Each end of a mobile robot has a cover round its lower body. Two per robot make 200 a year. Datum: the floor midway between the drive wheels; x across, y toward this end, z up, in mm.

- Band below: top edge at z 73, outline at x ±356 and y 547, corner radius 47.
- Brackets: arms with their tops at z 154, M5 threads at (±160, 512) and (±320, 215).
- A deck rests on this cover at z 157. Its tips are screwed down to the cover with M5 at (±330, 415).
- Drive wheels: radius 80, axle at y 0, z 80, between x 290 and 340; they rise and fall by 10.
- Scanner: a 50 head stands up at (-306, 497) and needs 2 all round for levelling. Its bezel is held by M3 at (-342, 506) and (-315, 533).
- Lights: translucent tongues, 5.5 high at z 102, wrap both corners and run on for 54.
- Indoor knocks, 5 to 40 °C.

A cover this large with round corners suits vacuum forming; 200 a year would not carry an injection mould. I use 3 mm ABS, formed in a hollow tool, then routed and painted. The walls lean in by 3° so that the part comes out.

It runs from z 74 to 157. The top turns inward as a flange, which lies on the bracket arms and carries the deck. Inside, the flange is open, with a round notch that leaves 3 mm round the scanner's head.

The wheel arch has a radius of 92 mm, so about 4 mm is left at the cover's top edge when the wheel is fully up. An arch that size cuts through the top, so the cover ends 55 mm from the axle there.

Each corner has a slit 6 mm high for the light. The bracket screws pass through 10 mm holes with steel sleeves, which carry the clamping force and let the ABS grow. At the deck's tips, 6.9 mm holes take pressed-in M5 nuts.

CAD program (build123d, mm):

```python
"""Skirt. It is drawn toward -y: turn it half round about z to bring it to the brief's x and y."""

import math
from functools import cache
from build123d import *

WALL = 3  # formed ABS
SKIRT_CORE = (309, 500)
SKIRT_TOP, SKIRT_RIM, SKIRT_R, SKIRT_DRAFT = 157, 74, 47, 3
LEDGE = (614, 498)  # what the flanges of a skirt or a band leave open, from the middle of the robot
ARCH_R, ARCH_TOP = 92, 55  # wheel arch, and its half width at the ledge
SLIT_Z, SLIT_H, SLIT_RUN, SLIT_END_R, SLIT_DEEP = 102, 6, 50, 16, 5  # corner light slits
COVER_SCREW_OUT = 60
LIMITER_HOLE = 10
COVER_BRACKET_X, WAIST_TIP_SCREW = 160, (330, 415)
SKIRT_NUT_HOLE = 6.9  # for broaching nuts M5
COVER_BRACKET_Y = 215
THICK = 6
RAIL_X = 254
FRAME_END = 452
RAIL_OUT = RAIL_X + THICK
WHEEL_D = 160
AXLE_Z = WHEEL_D / 2
SCANNER_AT, SCANNER_HEAD, BEZEL_SCREW = (306, -497), 50, (32, 19)  # BEZEL_SCREW: along and across the diagonal
SCANNER_PLAY = 2
UP = (0, 0, 1)
ON_BASE = (Align.CENTER, Align.CENTER, Align.MIN)
SIDES = (1, -1)  # left, right
CLEAR = {3: 3.4, 4: 4.5, 5: 5.5, 6: 6.6, 8: 9, 10: 11}  # clearance holes


def tan(degrees):
    return math.tan(math.radians(degrees))


def outline(corners):
    """A face through corners (x, y) or (x, y, radius)."""
    points, arcs = [Vector(c[0], c[1]) for c in corners], []
    for k, corner in enumerate(corners):
        here, radius = points[k], corner[2] if len(corner) > 2 else 0
        a, b = (points[k - 1] - here).normalized(), (points[(k + 1) % len(points)] - here).normalized()
        half = math.radians(a.get_angle(b)) / 2
        arcs.append([here + a * radius / math.tan(half), here + (a + b).normalized() * radius * (1 / math.sin(half) - 1), here + b * radius / math.tan(half)] if radius else [here])
    edges = []
    for arc, following in zip(arcs, arcs[1:] + arcs[:1]):
        if len(arc) == 3:
            edges.append(Edge.make_three_point_arc(*arc))
        if (arc[-1] - following[0]).length > 1e-6:
            edges.append(Edge.make_line(arc[-1], following[0]))
    face = Face(Wire(edges))
    return face if face.normal_at().Z > 0 else -face


def beside(corners, gap):
    """The line that runs gap to the left of corners, with its radii grown or shrunk to suit."""
    points = [Vector(c[0], c[1]) for c in corners]
    lefts = [(b - a).normalized().rotate(Axis.Z, 90) for a, b in zip(points, points[1:])]
    line = []
    for corner, point, a, b in zip(corners, points, lefts[:1] + lefts, lefts + lefts[-1:]):
        moved = point + (a + b) * gap / (1 + a.dot(b))
        line.append((moved.X, moved.Y, corner[2] - math.copysign(1, a.cross(b).Z) * gap if len(corner) > 2 else 0))
    return line


def loaf(core, line):
    """A cover's body: the section line (out from the corner centres, z), carried round the rectangle core."""
    face = Plane.XZ * outline([(0, line[0][1]), *line, (0, line[-1][1])])
    low, high = sorted((line[0][1], line[-1][1]))
    with BuildPart(mode=Mode.PRIVATE) as body:
        parts = [Solid.make_box(2 * core[0], 2 * core[1], high - low, Plane((-core[0], -core[1], low)))]
        for k, (i, j) in enumerate(((1, 1), (-1, 1), (-1, -1), (1, -1))):
            corner = Vector(i * core[0], j * core[1])
            section = face.moved(Location(corner, 90 * k))
            parts.append(Solid.revolve(section, 90, Axis(corner, UP)))
            parts.append(Solid.extrude(section, Vector(0, -2 * core[1 - k % 2]).rotate(Axis.Z, 90 * k)))
        add(parts)
    return body.part


def slab(y0, y1, z0, z1):
    return Solid.make_box(1000, y1 - y0, z1 - z0, Plane((-500, y0, z0)))


def round_corner(section, run):
    """A section (out from the skirt's corner centre, z) carried round that corner and on for run each way."""
    face = Plane.XZ * section
    with BuildPart(mode=Mode.PRIVATE) as body:
        add([Solid.revolve(face, 90, Axis.Z), Solid.extrude(face, (0, -run, 0)), Solid.extrude(face.rotate(Axis.Z, 90), (-run, 0, 0))])
    return body.part


def skirt_r(z):
    return SKIRT_R - (z - SKIRT_RIM) * tan(SKIRT_DRAFT)


ON_SCANNER = Location((*SCANNER_AT, 0), -45)  # x along the diagonal, outward
CORNERS = [Location((i * SKIRT_CORE[0], j * SKIRT_CORE[1], 0), a) for i, j, a in ((1, -1, 270), (-1, -1, 180), (-1, 1, 90), (1, 1, 0))]
OVERRUN = 12  # the forming tools run on past the trim lines


def inside(line, wall):
    """The face that lies wall inside a cover's section, which runs from its rim to its flat."""
    rises = line[-1][1] > line[0][1]
    return beside(line, wall if rises else -wall)


@cache
def skirt_body(wall=0):
    foot = SKIRT_RIM - OVERRUN
    return loaf(SKIRT_CORE, inside([(skirt_r(foot), foot), (skirt_r(SKIRT_TOP), SKIRT_TOP, 6), (1, SKIRT_TOP)], wall))


COVER_SCREWS = [p for s in SIDES for p in ((s * COVER_BRACKET_X, -FRAME_END - COVER_SCREW_OUT), (s * (RAIL_OUT + COVER_SCREW_OUT), -COVER_BRACKET_Y))]
SKIRT_NUTS = [(s * WAIST_TIP_SCREW[0], -WAIST_TIP_SCREW[1]) for s in SIDES]
BEZEL_SCREWS = [ON_SCANNER * Pos(BEZEL_SCREW[0], s * BEZEL_SCREW[1]) for s in SIDES]
SLIT_PATH = skirt_r(SLIT_Z) - SLIT_DEEP + SLIT_END_R  # the slit ends in arcs centred this far out


def ledge_opening(notches, radius):
    """What is open inside the skirt's flange, with a round notch for the scanner."""
    x, y = LEDGE[0] / 2, LEDGE[1]
    with BuildSketch(mode=Mode.PRIVATE) as opening:
        add(outline([(-x, 0), (-x, -y, 9), (x, -y, 9), (x, 0)]))
        with Locations(*notches):
            Circle(radius)
    return opening.sketch


SKIRT_OPENING = ledge_opening([SCANNER_AT], SCANNER_HEAD / 2 + SCANNER_PLAY + 1)

with BuildPart() as slit:
    add(round_corner(outline([(SLIT_PATH - SLIT_END_R, 0), (SLIT_PATH, 0), (SLIT_PATH, SLIT_H), (SLIT_PATH - SLIT_END_R, SLIT_H)]), SLIT_RUN))
    with Locations((SLIT_PATH, -SLIT_RUN), (-SLIT_RUN, SLIT_PATH)):
        Cylinder(SLIT_END_R, SLIT_H, align=ON_BASE)
with BuildPart() as skirt:
    add(skirt_body())
    add(skirt_body(WALL), mode=Mode.SUBTRACT)
    add(slab(-600, -ARCH_TOP, SKIRT_RIM, SKIRT_TOP + 1), mode=Mode.INTERSECT)
    with BuildSketch(Plane.YZ):  # wheel arches
        with Locations((0, AXLE_Z)):
            Circle(ARCH_R)
        Rectangle(2 * ARCH_R, AXLE_Z, align=(Align.CENTER, Align.MIN))
    extrude(amount=400, both=True, mode=Mode.SUBTRACT)
    with BuildSketch(Plane.XY.offset(SKIRT_TOP)):
        add(SKIRT_OPENING)
        for d, holes in ((LIMITER_HOLE, COVER_SCREWS), (SKIRT_NUT_HOLE, SKIRT_NUTS), (CLEAR[3], BEZEL_SCREWS)):
            with Locations(*holes):
                Circle(d / 2)
    extrude(amount=-WALL - 0.5, mode=Mode.SUBTRACT)
    with Locations(*[corner * Pos(0, 0, SLIT_Z - SLIT_H / 2) for corner in CORNERS[:2]]):
        add(slit.part, mode=Mode.SUBTRACT)

result = skirt.part
```
